- Closes the belt side of a welding robot's turning column, and comes off for belt service.
- Datum: the column's middle plane, its turning axis (x = 0) and the bench (y = 0).
- Opening in the column: x −63 to 53, y 201 to 380, rounded, plus a 0.8 mm gap all round. A ledge lies 2.8 mm below the column's skin.
- The surface runs on flush with that skin, which at its widest is 88 mm from the middle plane at y = 218, 83 at 274, 79 at 348 and 75 at 380.
- Threaded M4 posts at (−9, 304), (16, 213) and (−52, 213) end 73, 78 and 63 mm from the middle plane.
- Behind it turn two pulleys with their belt: radius 25 at (20, 345), radius 17 at (−18, 253), out to 73 mm.
- Some spatter, hand pressure, swings at 530°/s.
- 1,500 a year.

A doubly curved skin that must match a casting, 1,500 times a year, suits injection moulding. PC-ABS V0 is flame-retardant, which spatter asks for.

- The wall is 2.5 mm, so the cover stays 0.3 mm clear of the 2.8 mm ledge. It rests on the three posts, which keep its face flush.
- At shoulder height the inside is about 76 mm from the middle plane, 3 mm outside the pulleys.
- Three bosses, 12 mm across at their ends, reach down to the posts. Each leaves 2 mm of plastic under the screw head, which sits in an 8 mm well.
- The bosses taper by 1° and the rim leans by 1 in 50, so that the part leaves the mould straight outward.

The model, in CadQuery:

```python
"""Left column cover."""

import math
from itertools import accumulate
import cadquery as cq

COLUMN_ROWS = [(180, -89, 89, 89, 2, 125), (200, -89, 89, 89, 2, 95), (218, -86, 88, 88, 2.05, 73), (236, -82, 86, 87, 2.2, 55),
               (255, -77, 84, 85, 2.4, 42), (274, -72, 82, 83, 2.7, 43), (294, -65, 80, 82, 3, 53), (314, -57, 78, 81, 3.3, 64),
               (332, -48, 74, 80, 3.6, 75), (348, -40, 72, 79, 3.8, 83), (365, -32, 68, 78, 3.7, 90), (380, -22, 60, 75, 3.2, 90),
               (391, -9, 49, 66, 2.9, 90), (397, 4, 36, 51, 2.7, 90), (399, 12, 28, 36, 2.5, 90)]
COLUMN_COVER = [(20, 380), (38, 374), (50, 359), (53, 338), (44, 310), (31, 282), (22, 258), (19, 236), (23, 219), (26, 209), (19, 202),
                (0, 201), (-22, 201), (-44, 201), (-57, 202), (-63, 212), (-63, 235), (-58, 264), (-46, 298), (-30, 331), (-12, 362), (3, 376)]
COVER_WALL = 2.5
DRAFT = 1 / 40
COLUMN_SCREWS = [((-9, 304), 73), ((16, 213), 78), ((-52, 213), 63)]  # place, and z of its post
COVER_FLOOR = 2
THREAD = 4
CLEARANCE = 4.5


def polar(radius, angle):
    return radius * math.cos(math.radians(angle)), radius * math.sin(math.radians(angle))


def rod(d, z0, z1, at, draft):
    """A cylinder along Z; with draft it is d across at z1 and wider at z0."""
    length = abs(z1 - z0)
    return cq.Solid.makeCone(d / 2 + length * math.tan(math.radians(draft)), d / 2, length, cq.Vector(*at, z0), cq.Vector(0, 0, z1 - z0))


def closed_curve(points, like=None):
    """A smooth closed curve through the points; curves of one loft take their pace from the same outline."""
    steps = [math.dist(a, b) for a, b in zip(like, like[1:] + like[:1])] if like else [1.0] * len(points)
    points, pace = [cq.Vector(p) for p in points], [0.0, *accumulate(steps)]
    speed = ((points[1] - points[0]).Length + (points[0] - points[-1]).Length) / (steps[0] + steps[-1])
    start = cq.Edge.makeSpline(points, periodic=True, parameters=pace).tangentAt(0) * speed
    return cq.Edge.makeSpline([*points, points[0]], tangents=[start, start], parameters=pace, scale=False)


def inset(outline, by):
    """The outline moved inward."""
    around = list(zip(outline[-1:] + outline[:-1], outline, outline[1:] + outline[:1]))
    hand = math.copysign(1, sum(p[0] * b[1] - b[0] * p[1] for _, p, b in around))
    ways = [((cq.Vector(p) - cq.Vector(a)).normalized() * math.dist(p, b)
             + (cq.Vector(b) - cq.Vector(p)).normalized() * math.dist(a, p)).normalized() for a, p, b in around]
    return [(p[0] - hand * by * w.y, p[1] + hand * by * w.x) for p, w in zip(outline, ways)]


def stack(outline, levels):
    """A loft across the arm through (z, inset) levels of one outline."""
    wires = []
    for z, by in levels:
        curve = closed_curve([(*p, z) for p in inset(outline, by)], outline)
        cuts = [curve.paramAt(k / 12) for k in range(13)]
        wires.append(cq.Wire.assembleEdges([curve.trim(a, b) for a, b in zip(cuts, cuts[1:])]))
    return cq.Solid.makeLoft(wires, True)


def even_rows(rows, step=9):
    """Rows at even steps, on curves that pass through the given ones and never overshoot them."""
    gaps = [math.hypot(b[0] - a[0], max(abs(v - u) for u, v in zip(a[1:4], b[1:4]))) for a, b in zip(rows, rows[1:])]
    rates = [[(v - u) / h for u, v in zip(a, b)] for a, b, h in zip(rows, rows[1:], gaps)]
    slopes = [rates[0], *([2 * p * q / (p + q) if p * q > 0 else 0 for p, q in zip(a, b)] for a, b in zip(rates, rates[1:])), rates[-1]]
    count, out = round(sum(gaps) / step), []
    for i in range(count + 1):
        s, k = i * sum(gaps) / count, 0
        while k < len(gaps) - 1 and s > gaps[k]:
            s, k = s - gaps[k], k + 1
        t, h = s / gaps[k], gaps[k]
        out.append([(1 + 2 * t) * (1 - t) ** 2 * a + t * (1 - t) ** 2 * h * p + t * t * (3 - 2 * t) * b + t * t * (t - 1) * h * q
                    for a, b, p, q in zip(rows[k], rows[k + 1], slopes[k], slopes[k + 1])])
    return out


def section_points(x, y0, y1, half, n, flat, count=40, blend=22):
    """Points round one section: an ellipse (n = 2) or a fuller shape, blended into its flat."""
    middle, points = (y0 + y1) / 2, []
    for k in range(count):
        c, s = polar(1, 180 + 360 * (k + 0.5) / count)
        reach = ((abs(c) ** n + abs(s) ** n) ** (blend / n) + ((max(c, 0) * (y1 - middle) + 3 * DRAFT * abs(half * s)) / (flat - middle)) ** blend) ** (-1 / blend)
        draft = DRAFT * min(1, n - 2) * abs(half * s * reach)
        points.append(cq.Vector(x, middle + (y1 - middle - draft) * c * reach, half * s * reach))
    return points


def column_hull(wall=0):
    """A smooth solid along Y through the rows; with a wall, the room inside it."""
    rows = even_rows(COLUMN_ROWS)
    top = 396 - wall if wall else 999
    grid, wires = [section_points(*row) for row in rows], []
    for i, (row, ring) in enumerate(zip(rows, grid)):
        if row[0] > top:
            continue
        points = []
        for k, p in enumerate(ring):
            normal = (ring[(k + 1) % len(ring)] - ring[k - 1]).cross(grid[min(i + 1, len(grid) - 1)][k] - grid[max(i - 1, 0)][k]).normalized()
            outward = (p - cq.Vector(row[0], (row[1] + row[2]) / 2, 0)).normalized()
            q = p - outward * (wall / max(abs(normal.dot(outward)), 0.33))
            points.append((q.y, q.x, q.z))
        wires.append(cq.Wire.assembleEdges([closed_curve(points)]))
    return cq.Solid.makeLoft(wires)


def cover_prism(z0=40):
    """The column cover's outline, from z0 outward."""
    return stack(COLUMN_COVER, [(-z0, -(80 - z0) / 50), (-104, 24 / 50)])


def screw_hole(z0, seat, z1, at):
    """A clearance hole from z0 to the head's seat, and the head's well from there to z1."""
    return rod(CLEARANCE, seat, z0, at, 0.6).fuse(rod(1.5 * THREAD + 2, z1, seat, at, 1))


bosses = [rod(3 * THREAD, -95, -z, at, 1) for at, z in COLUMN_SCREWS]
room = column_hull(COVER_WALL).cut(*bosses)

cover = cq.Workplane(obj=column_hull()).intersect(cq.Workplane(obj=cover_prism()))
cover = cover.cut(cq.Workplane(obj=room))
for at, z in COLUMN_SCREWS:
    cover = cover.cut(cq.Workplane(obj=screw_hole(-z, -(z + COVER_FLOOR), -95, at)))

result = cover
```
